Where a large robot joint turns, a gap of 1.5 mm remains between the end face of a fixed socket and the end face of the housing that turns past it. This piece fills most of that gap and backs the free edge of a rubber band that covers the seam. From the joint's axis outward, the room lies between a spigot 182.98 mm across and the band's edge, 193.4 mm across; the band reaches 1 mm over the gap from the socket's side. The housing turns at up to 120°/s, one full turn either way. The joint's own bearing carries all load, and a lip seal further in keeps the grease, so only dust and spray come from outside. Each arm has two such joints, which makes 2,000 pieces a year.

The piece rubs dry on aluminium at about 0.2 m/s (2.1 rad/s × 0.097 m), with no load but its own drag. PTFE slides there without grease, which would only collect dust.

It is a flat ring 1 mm thick, so 0.5 mm of the gap stays free and the joint cannot squeeze it. The bore is 183.4 mm, 0.2 mm a side over the spigot, and the outside 193.0 mm, 0.2 mm a side under the band. That keeps it captive without any fixing: it slips over the spigot before the joint is closed.

A flat ring of sheet thickness needs no mould. It is cut from 1 mm sheet by a CNC knife, and a change of size means only a new cutting file. It must not be laser cut: in the beam's heat PTFE gives off poisonous fluorine compounds.

The part in FreeCAD (millimetres):

```python
"""Large slide ring."""

import FreeCAD as App
import Part
from FreeCAD import Vector

SLIDE_RING = 1
BAND_STRETCH = 0.8  # a band is moulded this much under its seat's radius

seat, bore = 97.5, 91.5


def ring(inner, outer, low, high):
    base = Vector(0, 0, low)
    return Part.makeCylinder(outer, high - low, base).cut(Part.makeCylinder(inner, high - low, base))


result = ring(bore + 0.2, seat - BAND_STRETCH - 0.2, 0, SLIDE_RING)
Part.show(result)
```
